- Middle section of a servomotor's case. It holds the stator, passes its heat outward and ties the two end plates together.
- Datum: front face. The rear face lies 164 mm behind it.
- Front plate: spigot of 145 mm, 4 mm long. Rear plate: spigot of 150 mm, 4 mm long. Both plates take four M6 tie screws on a 170 mm circle, at 45° to the flats.
- Stator: steel laminations 150.2 mm across and 110 mm long, starting at 27 mm. End windings 138 mm across stand out 19 mm on each side and need 3.5 mm of air.
- Torque up to 53 N m; the case may run 80 K above the room.
- The front plate is 180 mm square. Its four M12 mounting screws stand on a 215 mm circle, in line with the tie screws; their heads, 18 mm across, lie on the plate beside this part.
- 1,500 a year.

At 1,500 a year an extrusion die pays, and the section can bring the four tie holes with it. The shop then saws lengths of 6063-T6, faces them and bores them.

The section is 170 mm square with its corners cut by 35 mm, 3 mm clear of the mounting screws' heads. That leaves 10 mm of wall on the flats and at least 6.5 mm beside the tie holes. Those holes are 7 mm, because an extruded hole wanders; the spigots do the centring.

The bore is 145 mm for the first 27 mm and 150 mm beyond, so the stator stops on a 2.5 mm step. It is shrunk in 0.2 mm tight. Aluminium grows more than steel: 150 mm × 80 K × 11.4 millionths = 0.14 mm, so 0.06 mm of grip remains when hot. The windings keep 3.5 mm of air in the narrow part.

The part in CadQuery (millimetres):

```python
"""Motor housing."""

import cadquery as cq

WIDE_CLEARANCE = {5: 5.8, 6: 7}  # ISO 273 coarse, for holes that an extrusion brings with it
STATOR_STEP = 2.5

plate = 20
body = 170
cut = 35
bore = 150
tube = 164
tie = 6
tie_circle = 170
rotor_width = 110

throat = bore - 2 * STATOR_STEP  # The housing's bore before the stator.
stack_z = plate + (tube - rotor_width) / 2

# octagon
housing = (
    cq.Workplane("XY")
    .rect(body, body)
    .extrude(tube)
    .edges("|Z")
    .chamfer(cut)
    .edges("|Z")
    .fillet(8)
)

# housing section
housing = (
    housing.faces(">Z")
    .workplane(origin=(0, 0, tube))
    .cboreHole(throat, bore, tube - (stack_z - plate))
    .edges(cq.selectors.RadiusNthSelector(1))
    .chamfer(0.5)
    .faces(">Z")
    .edges(cq.selectors.RadiusNthSelector(-1))
    .chamfer(0.5)
)

# ties
housing = (
    housing.faces(">Z")
    .workplane(origin=(0, 0, tube))
    .polarArray(tie_circle / 2, 45, 360, 4)
    .hole(WIDE_CLEARANCE[tie])
)

result = housing
```
